A delivery robot of 75 kg creeps at 0.25 m/s near people and parked cars. This cushion is what touches them. It covers a movable beam, which works the stop switches.

Requirements, measured from the centre of the beam's front face, which is 137 mm above the ground:

- The beam is a channel 410 mm wide and 144 high, with legs reaching 31.5 mm back from the front face.
- Four nuts with their screw ends stand 7 mm proud of that face at x ±176, height ±36.
- The front tyres' inner faces are 530 mm apart.
- The beam can be pushed back 16.5 mm. The chassis's flat front wall is then 32.5 mm behind the beam's front face, and the cushion must not stop the beam short.
- Keep at least 50 mm above the ground, and no more than 40 mm ahead of the beam.
- It must not mark paint or hurt a shin, and must cover the beam's edges and ends.
- Outdoors all year, with frequent knocks; 100 a year.

Soft, closed and cheap to tool for 100 a year: that points to self-skinning polyurethane foam, cast in a two-part mould. The skin keeps water out without a separate cover.

The cushion is 446 mm wide, 162 high and 56 deep. It leaves 42 mm to each front tyre and 56 to the ground. Its ends are rounded to 32 mm and its long edges to 10, so no sharp corner meets a leg. The outside tapers by 3 degrees and the pocket by 1 degree, to leave the mould.

The pocket, 418 x 145.5 mm at its mouth and 32.65 deep, swallows the whole beam with a glue line on its face. The cushion's rim ends 32.5 mm behind that face, so it only just meets the chassis wall at full stroke. About 23 mm of foam lies in front of the metal, or 21 under the nine flutes. Four tapered recesses, 8 mm deep, clear the nuts and screw ends and still leave 15 mm over them.

The part in FreeCAD (millimetres):

```python
"""Bumper. A self-skinning polyurethane cushion, bonded over the beam.

The origin is the middle of the pocket's mouth; z points forward and y up. The beam's front face lies at z = 32.5.
"""

import math
import FreeCAD as App
import Part
from FreeCAD import Vector

sheet = 2.5
clearance = 56
deck_z = 218
tub_front = -310
cross_size = 20
bumper_w, bumper_nose, bumper_corner = 446, -385, 32
flutes, flute_pitch, flute_r, flute_depth = 9, 41, 5, 2.5
guide_l = 50
guide_float = 1
ledge_depth = 30
ledge_gap = 118
beam_l = 410
draft_angle = 3
glue_line = 0.15
bumper_h = deck_z - clearance
bumper_spring_l = guide_l - 1 - sheet
bumper_travel, beam_h = bumper_spring_l - ledge_depth, ledge_gap + cross_size + guide_float + 2 * sheet
bumper_depth = tub_front - sheet - bumper_travel - bumper_nose


def tan(angle):
    return math.tan(math.radians(angle))


def grid(dx, dy):
    """The corners of a rectangle."""
    return [(x, y) for x in (-dx / 2, dx / 2) for y in (-dy / 2, dy / 2)]


bumper_spots = grid(352, 72)


def rounded_rectangle(w, l, r, z):
    """A round-cornered wire on the level z."""
    x, y = w / 2 - r, l / 2 - r
    up = Vector(0, 0, 1)
    return Part.Wire([
        Part.makeLine(Vector(-x, -l / 2, z), Vector(x, -l / 2, z)),
        Part.makeCircle(r, Vector(x, -y, z), up, 270, 360),
        Part.makeLine(Vector(w / 2, -y, z), Vector(w / 2, y, z)),
        Part.makeCircle(r, Vector(x, y, z), up, 0, 90),
        Part.makeLine(Vector(x, l / 2, z), Vector(-x, l / 2, z)),
        Part.makeCircle(r, Vector(-x, y, z), up, 90, 180),
        Part.makeLine(Vector(-w / 2, y, z), Vector(-w / 2, -y, z)),
        Part.makeCircle(r, Vector(-x, -y, z), up, 180, 270),
    ])


def tub_form(w, l, corner, h, edge, lean):
    """A drafted, round-cornered form standing on z = 0."""
    wires = []
    for z in (0, h):
        shrink = z * tan(lean)
        wires.append(rounded_rectangle(w - 2 * shrink, l - 2 * shrink, corner - shrink, z))
    form = Part.makeLoft(wires, True, True)
    return form.makeFillet(edge, [e for e in form.Edges if e.CenterOfMass.z > h - 0.01])


def cushion_form(w, h, depth, corner, edge):
    """An end cover lying on its rim, with round ends."""
    shrink = depth * tan(draft_angle)
    # the wedge tapers along y, so it is turned up to z
    form = Part.makeWedge(-w / 2, 0, -h / 2, -h / 2 + shrink, -w / 2 + shrink,
                          w / 2, depth, h / 2, h / 2 - shrink, w / 2 - shrink)
    form = form.rotated(Vector(0, 0, 0), Vector(1, 0, 0), 90)
    form = form.makeFillet(corner, [e for e in form.Edges
                                    if e.CenterOfMass.z > depth - 0.01 and abs(e.CenterOfMass.y) < 0.01])
    return form.makeFillet(edge, [e for e in form.Edges
                                  if abs(e.CenterOfMass.y) > h / 4 and e.CenterOfMass.z > 1])


def bumper_form():
    form = cushion_form(bumper_w, bumper_h, bumper_depth, bumper_corner, 10)
    for i in range(flutes):
        x = (i - (flutes - 1) / 2) * flute_pitch
        start = Vector(x, -bumper_h / 2, bumper_depth + flute_r - flute_depth)
        form = form.cut(Part.makeCylinder(flute_r, bumper_h, start, Vector(0, 1, 0)))
    return form


seat = ledge_depth + sheet + glue_line
bumper = bumper_form()
bumper = bumper.cut(tub_form(beam_l + 8, beam_h + 1.5, 4, seat, 3, 1))
for x, y in bumper_spots:  # room for the nuts
    bumper = bumper.cut(Part.makeCone(6, 5, 8, Vector(x, y, seat)))

result = bumper.removeSplitter()
Part.show(result)
```
